- Closes the back of a servo motor and clamps its rear shield. It should be light.
- Datum: rear face of the motor case, 40 mm square, stainless steel. Depths to the rear, y up, x to the left as seen from behind; angles run from +x towards +y.
- Shield: a collar of 420 stainless steel, 37.97 mm wide, rear face at depth 2.5. The cap must press on this, not on the case.
- Case: M2.5 threads at (±15, ±15); a 2 mm pin 19.2 mm from the axis at 20° stands 2 mm out.
- Inside: resolver and screws, up to 29 mm wide, end at depth 25.5. Eight thin leads need about 9 mm behind them to turn in a loop.
- On top: a cable hood with M2 screws at x = ±10, depth 24. Leads rise at x = 0, depth 24.8, through a 5.5 mm rubber grommet.
- The cap ends before depth 42.
- Clamping must hold from -60 to +200 °C. 200 a year.

Long screws through an aluminium cap would be stretched by heat: over 37 mm the aluminium grows about 0.05 mm more than A2 stainless screws at 200 °C. So each screw sits at the foot of a deep 5 mm counterbore, with only 5.4 mm of cap under its head. There 3 mm of aluminium and 2.5 mm of steel collar grow almost exactly as much as the screw.

The cap is milled from 6061-T6 and anodised, 40 mm square to follow the case and 37 mm long. A front recess of 38 × 2.4 mm bears on the collar and leaves 0.1 mm to the case, so the clamping force goes where it is needed. A small pocket clears the case pin.

The 35 mm room behind leaves a 2 mm end wall and 9.6 mm behind the resolver's screws for the lead loop. The top has a 5.3 mm hole that grips the grommet, and two M2 threads through the wall. One side has a 6 × 2 mm vent slot.

The part in build123d (millimetres):

```python
"""Rear cap.

Its front face lies on z = 0, 0.1 behind the rear face of the motor case; the rear is towards -z, and y is up.
The .._AT values are measured from the front of the machine that the motor drives.
"""

import math
from build123d import *

LEAD = 0.3  # lead-in of the front recess
EDGE = 0.5  # chamfer on the edges that a hand meets
CLEAR = {2: 2.4, 2.5: 2.9, 3: 3.4}
SINK = {2.5: 5, 3: 6}  # counterbores for ISO 4762 heads, with room for aluminium to grow against steel
PLATE_T, HEAD_L, GEAR_L, FLANGE_T, CASE_L, CAP_L = 6, 31, 15, 5, 53, 37
MOTOR = 40
CAP_CORNER = 3.5
MOTOR_R = 2
HEAD_AT = -PLATE_T
GEAR_AT = HEAD_AT - HEAD_L
FLANGE_AT = GEAR_AT - GEAR_L
CASE_AT = FLANGE_AT - FLANGE_T
CAP_AT = CASE_AT - CASE_L
RING_PIN_D = 2
RING_NOTCH = RING_PIN_D + 0.1
LOCK_ANGLE = 20
SHIELD_PIN_R = 19.2
COLLAR_D = 38
COLLAR_T = 2.5
CAP_GAP = 0.1  # the cap bears on the shield's collar, not on the case
CAP_FRONT = CAP_AT - CAP_GAP
CAP_ROOM = 35
CAP_WALL = 2
CAP_SCREW = 15
CAP_FOOT = 5.4  # the screws clamp no more aluminium than this, so that the heat does not stretch them
CAP_SCREWS = [(sx * CAP_SCREW, sy * CAP_SCREW) for sx in (1, -1) for sy in (1, -1)]
VENT_Y, VENT_Z, VENT_L, VENT_W, VENT_DEEP = -9, -7.5, 6, 2, 9
HOODS_AT = (-88.5, -125)
HOOD_SCREW_X = 10
HOOD_SCREW_Z = -9
HOOD_THREAD = 6.6
SLEEVE_HOLE = 5.3
WIRE_HOLES_AT = (-97.3, -134.8)
DOWN = (Align.CENTER, Align.CENTER, Align.MAX)


def polar(radius, angle):
    return radius * math.cos(math.radians(angle)), radius * math.sin(math.radians(angle))


def on_rear(points, z):
    return [Plane((x, y, z), x_dir=(1, 0, 0), z_dir=(0, 0, -1)) for x, y in points]


def on_side(points, way):
    return [Plane(point, x_dir=(0, 0, 1), z_dir=way) for point in points]


def bore(d, depth, lead=0.0):
    Cylinder(d / 2, depth, align=DOWN, mode=Mode.SUBTRACT)
    if lead:
        Cone(d / 2, d / 2 + lead, lead, align=DOWN, mode=Mode.SUBTRACT)


def square_outline(size, corner=0.0, radius=0.0):
    with BuildSketch() as outline:
        Rectangle(size, size)
        if corner:
            chamfer(outline.vertices(), corner)
        if radius:
            fillet(outline.vertices(), radius)
    return outline.sketch


def hood_holes(hood, front):
    """The wires' hole and the two threads under a hood, in a piece whose front face stands at front. Hood 1 is the cap's; hood 0 stands on the motor case."""
    return (0, MOTOR / 2, WIRE_HOLES_AT[hood] - front), [(x, MOTOR / 2, HOODS_AT[hood] + HOOD_SCREW_Z - front) for x in (HOOD_SCREW_X, -HOOD_SCREW_X)]


def hood_seat(hood, front):
    wires, screws = hood_holes(hood, front)
    with Locations(*on_side([wires], (0, 1, 0))):
        bore(SLEEVE_HOLE, MOTOR / 4, EDGE)
    with Locations(*on_side(screws, (0, 1, 0))):
        bore(2, HOOD_THREAD)  # M2, through the wall


def vent_outline():
    """Seen from -x, with the sketch's x towards the motor case and y up."""
    with BuildSketch() as vent:
        with Locations((VENT_Z, VENT_Y)):
            SlotOverall(VENT_L, VENT_W, rotation=90)
    return vent.sketch


with BuildPart() as cap:
    extrude(square_outline(MOTOR, CAP_CORNER, MOTOR_R), amount=CAP_L, dir=(0, 0, -1))
    chamfer(cap.edges().group_by(Axis.Z)[0], EDGE)
    bore(COLLAR_D, COLLAR_T - CAP_GAP, LEAD)
    with Locations(polar(SHIELD_PIN_R, LOCK_ANGLE)):
        bore(RING_NOTCH, COLLAR_T - CAP_GAP)
    bore(CAP_ROOM, CAP_L - CAP_WALL)
    with Locations(*on_rear(CAP_SCREWS, -CAP_L)):
        bore(SINK[2.5], CAP_L - CAP_FOOT)
        bore(CLEAR[2.5], CAP_L)
    hood_seat(1, CAP_FRONT)
    with BuildSketch(*on_side([(-MOTOR / 2, 0, 0)], (-1, 0, 0))):
        add(vent_outline())
    extrude(amount=-VENT_DEEP, mode=Mode.SUBTRACT)

result = cap.part
```
